A balanced arm that carries a surgical microscope turns on four short pivots, one at each side of both ends. Distances are along the pivot's axis, from the arm's middle plane.

An aluminium casting, with its inner face at 17.5 mm and its outer face at 28, holds the pivot in a thread M12 x 1. The arm's cheek lies outside it. A drawn-cup needle bearing without an inner ring, 16 mm bore, sits in the cheek from 34 to 46 mm. The cheek's outer seat is at 49, in a recess 26 mm across. The arm may float sideways by a few tenths.

At one of the four places a 6 mm control shaft turns on the same axis, and a gear ends at 13 mm. If the arm's support fails, a stop loads each front pivot with 2.5 kN. 2,000 a year.

The needles run directly on this part, so it must be hard: 42CrMo4, turned, hardened, then ground on the 16 mm race. The race runs from 28.5 to past the cheek and covers the whole bearing.

A shoulder seats on the casting at 28 mm, so the thread can be drawn tight while the arm stays free. The head, 24 mm across, begins at 49.15 and leaves 0.15 mm of end play at the cheek.

In the failure case 2.5 kN acts 12 mm outside the shoulder. The weakest section is the neck behind the thread, 10.6 mm outside and 6.06 inside: 30 N m / 104 mm3 = 288 MPa, well within the hardened steel.

The 6.06 mm bore guides the control shaft. All four pivots have it, so there is one part to stock. The inner end stops at 13.1 mm, just clear of the gear. Two 3 mm holes in the head take a face spanner.

CAD program (OpenSCAD, mm):

```openscad
// Stub.

$fn = 96;

POINT = 0.5 / tan(70);  // height of a drill's point over its diameter
eps = 0.01;

MITRE_BACK = 13;
BLOCK_HALF = 28;
STUB_SEAT = 49;
STUB_PLAY = 0.15;  // between each stub's head and the arm
STUB_TOP = 51.7;
STUB = [
    [3.03, MITRE_BACK + 0.1], [5.5, MITRE_BACK + 0.1], [6, 13.6], [6, 26.4],
    [5.3, 26.4], [5.3, BLOCK_HALF], [7.5, BLOCK_HALF], [7.995, 28.5],
    [7.995, STUB_SEAT + STUB_PLAY], [12, STUB_SEAT + STUB_PLAY],
    [12, STUB_TOP - 0.5], [11.5, STUB_TOP], [3.03, STUB_TOP]
];

// A drilled hole down from its mouth at the origin
module drill(d, depth) {
    rotate_extrude()
        polygon([[0, eps], [d / 2, eps], [d / 2, -depth], [0, -depth - POINT * d]]);
}

difference() {
    rotate_extrude()
        polygon(STUB);
    for (a = [0, 180])
        rotate([0, 0, a])
            translate([8, 0, STUB_TOP])
                drill(3, 1.4);  // for a face spanner
}
```
